At each frame corner of a cargo drone, two 25 mm wide beams and a 66 mm wide arm root must be tied together, above and below. Take the crossing of the beams' axes as datum. The beams meet at 90° but stop about 50 mm short of it, with M5 threads at 64, 86 and 108 mm and 6 mm dowels at 75 and 97 mm. The arm's axis passes within 0.4 mm of the datum, 36° off the cross beam. Along it the root has M5 holes at −27.2 and −4.2 mm (25 mm either side), 26.8 and 64.8 mm (27 mm either side), and dowels at 10.8 mm (26 mm either side). The arm bends the corner with 750 N m, shared as push and pull between two levels 73 mm apart. We need 800 a year, for corners of both hands, used outdoors.

The bending becomes a force in the plane of each plate: 750 N m/0.073 m = 10.3 kN. A flat plate carries that directly, and turned over it serves the other hand.

I laser-cut it from 3.04 mm 7075-T6 and have it anodised, because bare 7075 corrodes outdoors. The cross beam takes the larger share, 10.3 × cos 36° = 8.3 kN. At its first screw (25 − 5.5) × 3.04 = 59 mm² carry that, at about 140 MPa. The plate runs 10 mm past the last beam screws. A diagonal web fills the inner corner, starting 62.5 mm from the datum along each beam, and the re-entrant corners have 20 mm radii.

Screw holes are 5.5 mm. Dowel holes are 6.5 mm, because the dowels only find the plate; epoxy fills their play and bonds the faces.

The model, in build123d:

```python
"""Gusset, as it lies at the front left corner. The origin is on the arm's axis, 201.2 mm inboard of the beams' crossing.
x runs outward along the arm, y toward the side beam (the one that isn't the cross beam), and z = 0 is the middle of the plate."""

import math
from collections import namedtuple
from itertools import pairwise
from build123d import *

ARM_Y = 116  # where an arm's axis crosses the centre plane
ARM_ANGLE = 36  # off the cross beam
BEAM_W = 25
SIDE_X, CROSS_Y = 163, 234
SIDE_SCREWS, CROSS_SCREWS = (126, 148, 170), (55, 77, 99)
DOWEL_HOLE = 6.5
GUSSET_T, GUSSET_LAP, GUSSET_WEB = 3.04, 10, 50
ROOT_END = 286
ROOT_W = 66
ROOT_COLLAR = 8
ROOT_THROUGH = [(s, t) for s in (174, 197) for t in (-25, 25)]
ROOT_TAPPED = [(s, t) for s in (228, 266) for t in (-27, 27)]
ROOT_DOWELS = [(212, t) for t in (-26, 26)]
DOWN = (0, 0, -1)
PITCH = {3: 0.5, 4: 0.7, 5: 0.8, 6: 1, 8: 1.25, 12: 1.5}


def sin(degrees):
    return math.sin(math.radians(degrees))


def cos(degrees):
    return math.cos(math.radians(degrees))


Bore = namedtuple("Bore", "kind d at way depth blind")


def holes(kind, d, spots, way, depth, blind=False):
    """Holes of one size that start at the spots: "drill", "tap", "ream" or "flat" (a counterbore)."""
    return [Bore(kind, d, Vector(at), Vector(way), depth, blind) for at in spots]


def drill(bores):
    """Cuts holes from the piece being built. A blind thread's core hole runs three pitches further, a blind reamed hole's 2."""
    tools = []
    for b in bores:
        tools.append(Solid.make_cylinder(b.d / 2, b.depth, Plane(b.at, z_dir=b.way)))
        if b.blind:
            core, beyond = (b.d - PITCH[b.d], 3 * PITCH[b.d]) if b.kind == "tap" else (round(b.d - 0.3, 1), 2)
            tools.append(Solid.make_cylinder(core / 2, b.depth + beyond, Plane(b.at, z_dir=b.way)))
    add(tools, mode=Mode.SUBTRACT)


def outline(corners, radius=0):
    """A face within the corners (x, y) or (x, y, radius)."""
    with BuildSketch(mode=Mode.PRIVATE) as face:
        Polygon(*[c[:2] for c in corners], align=None)
        for c in corners:
            if r := c[2] if len(c) > 2 else radius:
                fillet(face.vertices().sort_by_distance((*c[:2], 0))[0], r)
    return face.sketch


def prism(face, plane, start, end, mode=Mode.ADD):
    """Extrudes a flat face, laid on the plane, between two heights above it."""
    extrude(plane.offset(start) * face, amount=end - start, dir=plane.z_dir, mode=mode)


def along_arm(x, y):
    """Station along the front left arm, and offset from its axis toward the side beam, of a point of the drone's plan (x along the cross beam)."""
    return x * cos(ARM_ANGLE) - (y + ARM_Y) * sin(ARM_ANGLE), x * sin(ARM_ANGLE) + (y + ARM_Y) * cos(ARM_ANGLE)


def between(stations):
    return [(a + b) / 2 for a, b in pairwise(stations)]


def over_beams(side_stations, cross_stations):
    return [along_arm(SIDE_X, -y) for y in side_stations] + [along_arm(x, -CROSS_Y) for x in cross_stations]


GUSSET_BEAM_SCREWS, BEAM_DOWELS = over_beams(SIDE_SCREWS, CROSS_SCREWS), over_beams(between(SIDE_SCREWS), between(CROSS_SCREWS))
GUSSET_HOLES = [b for d, spots in ((5.5, GUSSET_BEAM_SCREWS + ROOT_THROUGH + ROOT_TAPPED), (DOWEL_HOLE, BEAM_DOWELS + ROOT_DOWELS))
                for b in holes("drill", d, [(*at, GUSSET_T / 2) for at in spots], DOWN, GUSSET_T)]

x0, x1, y0, y1, w = SIDE_X - BEAM_W / 2, SIDE_X + BEAM_W / 2, -CROSS_Y + BEAM_W / 2, -CROSS_Y - BEAM_W / 2, ROOT_W / 2
side_end, cross_end, end = GUSSET_LAP - SIDE_SCREWS[0], CROSS_SCREWS[0] - GUSSET_LAP, ROOT_END - ROOT_COLLAR
corners = [(*along_arm(x0, side_end), 4), (*along_arm(x1, side_end), 4), ((x1 - w * sin(ARM_ANGLE)) / cos(ARM_ANGLE), w, 20), (end, w, 4), (end, -w, 4),
           ((-y1 - ARM_Y - w * cos(ARM_ANGLE)) / sin(ARM_ANGLE), -w, 20), (*along_arm(cross_end, y1), 4), (*along_arm(cross_end, y0), 4),
           (*along_arm(x0 - GUSSET_WEB, y0), 20), (*along_arm(x0, y0 + GUSSET_WEB), 20)]
with BuildPart() as part:
    prism(outline(corners), Plane.XY, -GUSSET_T / 2, GUSSET_T / 2)
    drill(GUSSET_HOLES)

result = part.part
```
